Two upright mast rails of a lift truck need a cross-piece near their top, which also anchors the lifting chains. Measure rearward from the rails' rear faces and sideways from the centre line.

1. The rails' outer faces are at ±345; nothing may pass ±400. Within ±225 the carriage rises past the cross-piece and reaches 13 back.
2. Two chains pull up with 7.1 kN each, on M16 anchors 90 back at ±195.
3. Two 50 mm rams stand 27.5 back at ±300 and must be steadied sideways. They are put in after the mast is built.
4. Two hoses and a lead rise 90 back, within ±25, held by a clamp with M6 screws at ±50.
5. A control box hangs from stays reaching 195 back, at ±300.
6. A lead must get down past it, 147 back and 218 to the left. Six more cables rise along its front edge, in a clamp with one M6 screw 195 to the right.
7. A beam under its front edge will share the chains' pull, and a gusset at each end takes it to the rail's rear face.
8. We build 100 masts a year.

All of these jobs lie in one plane, so a single 25 mm S355 plate does them, plasma-cut and welded to the rails. The round holes are narrower than the plate is thick, so they are drilled. Two arms reach round the rails' outer faces, which gives long welds there.

The chains bend it most. Each pulls 150 mm inside a rail: 7.1 kN × 0.15 m = 1.07 kNm. Past the anchor hole and the lead window 77.5 mm of width remains, a modulus of 8.1 cm³, so the bare plate sees 132 MPa there before the beam helps. The arms see more. Each is 30 mm wide at the rail's rear face, a modulus of 3.13 cm³, and its chain pulls 90 mm behind that: 7.1 kN × 0.09 m = 0.64 kNm, or 204 MPa. S355 of this thickness yields at 345 MPa, so the arms hold even bare, and the gussets relieve them.

The rams sit in 51 mm notches open to the front. An M10 screw through the plate's outer edge presses on each barrel to hold it.

The hoses and their lead pass a slot 72 × 32 mm, and the windows for leads are 45 mm deep with rounded ends. The rear edge reaches 195 back to meet the stays. One more M6 hole in the front edge takes a cable clamp.

The part in OpenSCAD (millimetres):

```openscad
// Upper tie. X points forward and Y left: the rails' rear faces are at x = 695, and the plate's underside is at z = 0.

$fn = 96;

BULKHEAD_X = 620;
BULKHEAD_T = 20;
FRONT_X = BULKHEAD_X + BULKHEAD_T;
RAIL_W = 160;
OUTER_X = 775;
OUTER_Y = 345;
MAST_REAR = OUTER_X - RAIL_W / 2;
TIE_T = 25;
TIE_REAR = 500;
TIE_HALF = 375;
TIE_END = 760;
SHEAVE_X = 655;
CHAIN_R = 50;
CHAIN_Y = 195;
CLAMP_PITCH = 100;
HARNESS_SCREW_Y = -195;
RAM_X = (FRONT_X + MAST_REAR) / 2;
RAM_Y = 300;
RAM_D = 50;
M6_PITCH = 1;
M16_CLEAR = 17.5;
SEAT = RAM_D / 2 + 0.5;
EPS = 1;

function about_x(half) =
    concat(half, [for (i = [len(half) - 1 : -1 : 0]) [half[i].x, -half[i].y]]);

function arc(x, y, r, from, to, steps = 24) =
    [for (i = [0 : steps]) let (a = from + (to - from) * i / steps)
        [x + r * cos(a), y + r * sin(a)]];

module both_sides() {
    children();
    mirror([0, 1, 0]) children();
}

module patch(x0, x1, y0, y1, r) {
    hull()
        for (x = [x0 + r, x1 - r], y = [y0 + r, y1 - r])
            translate([x, y]) circle(r);
}

// A hole into the face at z = 0.
module bore(d, depth) {
    translate([0, 0, -depth]) cylinder(d = d, h = depth + EPS);
}

// A blind thread, drilled three pitches deeper.
module tapped(d, depth, pitch) {
    bore(d, depth);
    bore(d - pitch, depth + 3 * pitch);
}

module outline() {
    polygon(about_x(concat(
        arc(TIE_REAR + 30, TIE_HALF - 30, 30, 180, 90),
        [
            [TIE_END, TIE_HALF],
            [TIE_END, OUTER_Y],
            [MAST_REAR - 5, OUTER_Y],
            [MAST_REAR - 5, 250]
        ],
        arc(FRONT_X + 6, 250 - 6, 6, 90, 180)
    )));
}

module plate() {
    difference() {
        outline();
        both_sides() {
            patch(RAM_X - SEAT, 800, RAM_Y - SEAT, RAM_Y + SEAT, SEAT - 0.01);
            patch(525, 570, 60, 265, 20);
            translate([SHEAVE_X - CHAIN_R, CHAIN_Y]) circle(d = M16_CLEAR);
            translate([SHEAVE_X - CHAIN_R, CLAMP_PITCH / 2]) circle(d = 6);
        }
        patch(SHEAVE_X - CHAIN_R - 20, SHEAVE_X - CHAIN_R + 12, -36, 36, 14);
    }
}

difference() {
    linear_extrude(TIE_T) plate();
    translate([FRONT_X, HARNESS_SCREW_Y, TIE_T / 2])
        rotate([0, 90, 0])
            tapped(6, 14, M6_PITCH);
    both_sides()
        translate([RAM_X, RAM_Y, TIE_T / 2])
            rotate([-90, 0, 0])
                cylinder(d = 10, h = TIE_HALF - RAM_Y + EPS);
}
```
